Carries one of two coils on the U-shaped core of a 230 V motor, later cast in resin. Datum: the core leg's centre line, with z = 0 at the yoke's face.

- The leg is 12 mm wide and 34 mm high; varnish and sheet scatter may add 0.5 mm to the height. The bobbin slides on from the free end.
- A stop in the case stands at z 27.5.
- The second coil's centre line is 29 mm away, across the width. The case's roof is 27 mm above the centre line.
- Winding: 1,350 turns of 0.265 mm copper wire, 0.30 mm over its enamel.
- Each wire end needs a 1.2 × 10 mm terminal pin that can be reached past the yoke, which is as high as the leg.
- It must insulate, resist flame and keep its shape under wire tension and hot resin.
- Yearly need: 60,000.

The wire decides the room. Packed square, 1,350 × 0.30² = 122 mm². Between the cheeks I have 24.2 mm of length, so a 6.4 mm winding depth gives 155 mm² and leaves some for uneven layers. The cheeks stand 0.5 mm higher. The bobbin is then 28.4 mm wide, 0.6 mm clear of its neighbour.

PBT with 30% glass, in a V0 grade, stays stiff when hot and moulds well at a wall of about 1 mm. The length is 27 mm. The window is 12.2 × 35 mm, which takes the varnish and scatter of the stack.

Two jaws form the winding room. The short sides of the tube are crowned by 0.2 mm and the cheeks taper, so the jaws come off freely. The pins are moulded into bosses 21.5 mm from the centre line, beyond the yoke's 17 mm, and point back alongside it. Their heads keep them from pulling out.

The part in build123d (millimetres):

```python
"""Bobbin. Along z, from the cheek that lies against the yoke; y points down, away from the case's roof."""

import math
from build123d import *

DRAFT = 1
RIB_DRAFT = 0.6
PLAY = 0.3  # from the leg's side to the line on which the tube's wall is built; the window's narrow end clears the leg by 0.1 a side
SHEET_T = 0.5
SHEETS = 68
PACK_ROOM = 0.5  # over and under the pack in a bobbin, for varnish and the strip's scatter; a high pack loses a sheet
LEG_W = 12
BOBBIN_L = 27
BOBBIN_WALL = 1
CHEEK_T = 1.4
WINDING = 6.4
PIN_D, PIN_L, PIN_X, PIN_DROP = 1.2, 10, 5, 21.5  # coil terminals, from the bobbin's axis
PIN_HEAD_D, PIN_HEAD_T, BOSS_D, BOSS_H = 1.8, 0.6, 4, 4  # their heads are moulded in
PACK_H = SHEETS * SHEET_T
BOBBIN_RIM = BOBBIN_WALL + WINDING + 0.5
CORE_HALF_H = PACK_H / 2 + PACK_ROOM + 0.2
UP, DOWN = [(Align.CENTER, Align.CENTER, end) for end in (Align.MIN, Align.MAX)]


def lean(height, angle=DRAFT):
    return abs(height) * math.tan(math.radians(angle))


def sections(outline, *levels):
    """An outline at each (height, inset), for a ruled loft."""
    return [outline(inset).moved(Location((0, 0, z))) for z, inset in levels]


def polygon(points, plane=Plane.XY):
    return Face(Wire.make_polygon([plane.from_local_coords(p) for p in points]))


def symmetric(points):
    """The right half of an outline, closed by its mirror image."""
    return [*points, *[(-x, y) for x, y in reversed(points)]]


def block(x, y0, y1):
    """A rectangular outline, x to each side."""
    return lambda inset: polygon(symmetric([(x - inset, y0 + inset), (x - inset, y1 - inset)]))


def core_outline(grow, crown=0.2):
    """Round one leg of the pack; the short sides are crowned, so that the mould's jaws come off."""
    x, y = LEG_W / 2 + PLAY + grow, CORE_HALF_H + grow
    with BuildSketch() as outline:
        Polygon((x, -y), (x, y), (0, y + crown), (-x, y), (-x, -y), (0, -y - crown), align=None)
        fillet([v for v in outline.vertices() if abs(v.X) > 1], grow)
    return outline.face()


def make_terminal_pin():
    with BuildPart() as pin:
        Cylinder(PIN_D / 2, PIN_L, align=DOWN)
        Cylinder(PIN_HEAD_D / 2, PIN_HEAD_T, align=DOWN)
    return pin.part


reach = LEG_W / 2 + PLAY + BOBBIN_RIM
cheek = symmetric([(reach, 0), (reach, CHEEK_T - lean(reach, RIB_DRAFT))])
cheek.insert(2, (0, CHEEK_T))
window = block(LEG_W / 2 + 0.1, -PACK_H / 2 - PACK_ROOM, PACK_H / 2 + PACK_ROOM)
with BuildPart() as bobbin:
    extrude(polygon(cheek, Plane.XZ), PACK_H, both=True)
    mirror(about=Plane.XY.offset(BOBBIN_L / 2))
    loft(sections(lambda inset: core_outline(BOBBIN_RIM - inset), (0, 0.1), (CHEEK_T - 0.3, 0), (BOBBIN_L - CHEEK_T + 0.3, 0), (BOBBIN_L, 0.1)), ruled=True, mode=Mode.INTERSECT)
    extrude(core_outline(BOBBIN_WALL), BOBBIN_L, dir=(0, 0, 1))
    loft(sections(window, (0, -lean(BOBBIN_L, RIB_DRAFT)), (BOBBIN_L, 0)), ruled=True, mode=Mode.SUBTRACT)
    with Locations((-PIN_X, PIN_DROP), (PIN_X, PIN_DROP)):
        Cone(BOSS_D / 2 - lean(BOSS_H), BOSS_D / 2, BOSS_H, align=DOWN)
        add(make_terminal_pin(), mode=Mode.SUBTRACT)

result = bobbin.part
```
